Flow to a room unit is metered by a plug that lifts out of a 6 mm seat bore, whose edge has a 45° bevel 0.3 mm wide. The pressure across the seat is held at 12 kPa, and flow should grow in proportion to lift, reaching 150 l/h at 2.25 mm and continuing to 2.7 mm. The plug goes on a spindle pin 2.52 mm across and 3.5 mm long, below a 2.95 mm rod whose shoulder is 6 mm above the seat's edge when shut; the chamber around it is 19 mm across. Water or glycol at -10 to 120 °C pushes up from below with as much as 16 bar, and an actuator closes it with up to 90 N, against a return spring that pushes the spindle up with 20 N when shut. Production is 100,000 a year.

At 12 kPa water reaches 4.9 m/s. With a discharge coefficient of 0.68, 150 l/h needs 12.5 mm², so I make the ring gap 12.6 mm² at 2.25 mm of lift.

For flow in proportion to lift, the gap's area must grow evenly, so the nose follows a root curve, approximated by short cones. Its radius is 2.23 mm at 2.25 mm below the seat's edge. It runs on to 3.4 mm, so 0.7 mm is still inside the bore at the greatest lift.

Above the nose a 45° cone widens to 8 mm and closes on the seat's bevel. At 16 bar the water pushes back with 1.6 × 28.3 = 45 N, or 55 N if it seals at the bevel's outer edge. The return spring adds 20 N, so closing takes 65 to 75 N; the actuator has 90 N.

I turn it from brass C360 bar and ream a 2.5 mm hole, 5 mm deep, for a 0.02 mm press on the pin. Water and actuator both push the plug against the rod's shoulder, so the press carries little.

The model, in build123d:

```python
"""Control cone. Its nose opens the ring gap in the seat in proportion to the lift."""

from math import pi, sqrt
from build123d import *

SEAT_D = 6
STROKE = 2.25
GAP_AREA = 12.6  # mm2 at full stroke: 150 l/h at 12 kPa
PIN_D = 2.5
CONE_D, CONE_H, CONE_NOSE, CONE_HOLE = 8, 6, 3.4, 5
PLAY = 0.05
LEAD_IN = 0.3


def land(d, z0, z1, first=0, last=0):
    """Corners of a diameter from z0 up to z1 with its chamfers, which are negative in a bore."""
    r = d / 2
    return [(r - first, z0)] * bool(first) + [(r, z0 + abs(first)), (r, z1 - abs(last))] + [(r - last, z1)] * bool(last)


CONE_OUTSIDE = [*((sqrt(SEAT_D ** 2 / 4 - GAP_AREA / pi * lift / STROKE), -lift) for lift in (CONE_NOSE, STROKE, STROKE / 2, STROKE / 10)),
                (SEAT_D / 2 - PLAY / 2, -PLAY / 2), *land(CONE_D, (CONE_D - SEAT_D) / 2, CONE_H, last=LEAD_IN)]


def turned(corners, at=Plane.XY):
    """The solid of a closed profile about the z axis of a plane."""
    with BuildPart() as solid:
        with BuildSketch(Plane.XZ) as section:
            Polygon(*[corner[:2] for corner in corners], align=None)
            for r, z, radius in (corner for corner in corners if len(corner) == 3):
                fillet(section.vertices().sort_by_distance((r, z))[0], radius)
        revolve(axis=Axis.Z)
    return at * solid.part


def core(profile, at=Plane.XY):
    """The solid between an open profile and its axis."""
    ends = [(0, z) for r, z in (profile[-1], profile[0]) if r]
    return turned(profile + ends, at)


with BuildPart() as cone:
    add(core(CONE_OUTSIDE))
    with Locations((0, 0, CONE_H)):
        CounterSinkHole(PIN_D / 2, PIN_D / 2 + 2 * PLAY, CONE_HOLE, 90)

result = cone.part
```
